The cross-beam of a placing machine's gantry. A 1.2 kg head runs along its front.

Datum: middle of its underside; x forward, y right, z up.
- It rests on two guide carriages at y = ±222.5, each with M3 threads 3.5 mm deep at ±10 mm in x and y about its centre.
- The head's rail, 12 mm wide and 425 mm long, lies on a front face at x = 20, centred on z = 10, with M3 screws every 50 mm from y = -200 to 200.
- Folded end brackets with 2 mm inside bends bear at y = -252 and y = 277, with M5 screws at x = ±10, z = 10.
- Two legs hang below, with M4 screws at x = ±10, y = ±246.5. Cable clips and an idler guide go on top, adjusted at assembly.
- Sag under the head: at most 0.05 mm. Fore-and-aft acceleration: 26 m/s².
- Room: up to z = 23, back to x = -25.
- 300 a year.

So many things bolt on, some of them adjustable, that a slotted extrusion saves most of the drilling. I take a 20 x 40 mm section with 6 mm slots and lay it flat: the 40 mm depth then resists the fore-and-aft acceleration, and the front face gets its slot at z = 10, where the rail needs it.

Flat is the weak way for sag, so I check it. Counting only a third of a solid bar's 26,700 mm⁴, 12 N in the middle of 445 mm bends it 0.035 mm.

It is sawn to 529 mm. The two cores sit at x = ±10 and are tapped M5 at both ends for the brackets. Eight holes go down to the carriages, counterbored 7 mm, so that M3 x 16 screws reach 3 mm into the 3.5 mm threads. The end corners are milled off by 2.5 mm for the brackets' bends: where a bracket lies on both the end and the front face, the edges of a 1.5 mm cut would foul its 2 mm bend by 0.06 mm, and it couldn't seat flat on both. Then it is anodised.

The model, in FreeCAD:

```python
"""Beam. A 20 x 40 slotted section, lying flat."""

import FreeCAD as App
import Part
from FreeCAD import Vector

UP = Vector(0, 0, 1)
RIGHT = Vector(0, 1, 0)
LEFT = Vector(0, -1, 0)
SIDES = (-1, 1)
CLEAR = {2: 2.4, 2.5: 2.9, 3: 3.4, 4: 4.5, 5: 5.5, 8: 8.4, 10: 10.5}  # ISO 273
MGN12H = (12, 8, 25, 4.5, 27, 45.4, 13, 3, (20, 20), 3.5)
RAIL_Y = 222.5
BEAM_W, BEAM_H, BEAM_Y, CORE_X, CORE_D, BEAM_CHAMFER = 40, 20, (-252, 277), 10, 4.2, 2.5
T_SLOT = [(3.1, 0), (3.1, 1.8), (5.5, 1.8), (5.5, 3.2), (2.7, 6)]  # series 20, slot 6: half width, depth


def square(a, b=None):
    """The corners of a hole pattern."""
    return [(i * a / 2, j * (b or a) / 2) for i in SIDES for j in SIDES]


def prism(points, way):
    """A closed polygon, extruded the given way."""
    return Part.Face(Part.makePolygon(points + points[:1])).extrude(way)


def groove(corners, x, z, angle=0):
    """A cutter along the whole beam, from its section's (x, z) corners, turned and then moved to x, z."""
    cutter = prism([Vector(cx, BEAM_Y[0], cz) for cx, cz in corners], RIGHT * length)
    place = App.Placement(Vector(x, 0, z), App.Rotation(LEFT, angle))
    return cutter.transformed(place.toMatrix())


def bore(d, depth, places, way=UP):
    """Holes that go down from the places."""
    return [Part.makeCylinder(d / 2, depth, Vector(*p), way * -1) for p in places]


BLOCK_SCREWS = [(x, s * RAIL_Y + y) for s in SIDES for x, y in square(*MGN12H[8])]
CORE_THREAD, BEAM_COUNTERBORE = 12, (6, 7)

length = BEAM_Y[1] - BEAM_Y[0]
slots = [(s * CORE_X, z, a) for s in SIDES for z, a in ((0, 0), (BEAM_H, 180))] + [(s * BEAM_W / 2, BEAM_H / 2, s * 90) for s in SIDES]

beam = Part.makeBox(BEAM_W, length, BEAM_H, Vector(-BEAM_W / 2, BEAM_Y[0], 0))
beam = beam.makeFillet(1, [e for e in beam.Edges if abs(e.Length - length) < 1e-6])

t_slot = T_SLOT + [(-x, y) for x, y in reversed(T_SLOT)]
void = [(2.7, -8), (2.7, -5.2), (5.6, -2.3), (5.6, 2.3), (2.7, 5.2), (2.7, 8)]
void += [(-x, -y) for x, y in void]
section = [groove(t_slot, *slot) for slot in slots]
section.append(groove(void, 0, BEAM_H / 2))
section += bore(CORE_D, length, [(s * CORE_X, BEAM_Y[0], BEAM_H / 2) for s in SIDES], LEFT)
beam = beam.cut(section)

# the corners are cut by more than the brackets' inside bend radius of 2, to clear the bends
c = BEAM_CHAMFER
beam = beam.cut([
    prism([Vector(s * BEAM_W / 2 + dx, y + dy, 0) for dx, dy in ((c, 0), (0, c), (-c, 0), (0, -c))], UP * BEAM_H)
    for s in SIDES for y in BEAM_Y
])

beam = beam.cut(bore(CLEAR[3], BEAM_H, [(x, y, BEAM_H) for x, y in BLOCK_SCREWS]))
beam = beam.cut(bore(*BEAM_COUNTERBORE, [(x, y, BEAM_H) for x, y in BLOCK_SCREWS]))
for y, way in zip(BEAM_Y, (LEFT, RIGHT)):
    beam = beam.cut(bore(5, CORE_THREAD, [(s * CORE_X, y, BEAM_H / 2) for s in SIDES], way))

result = beam.removeSplitter()
Part.show(result)
```
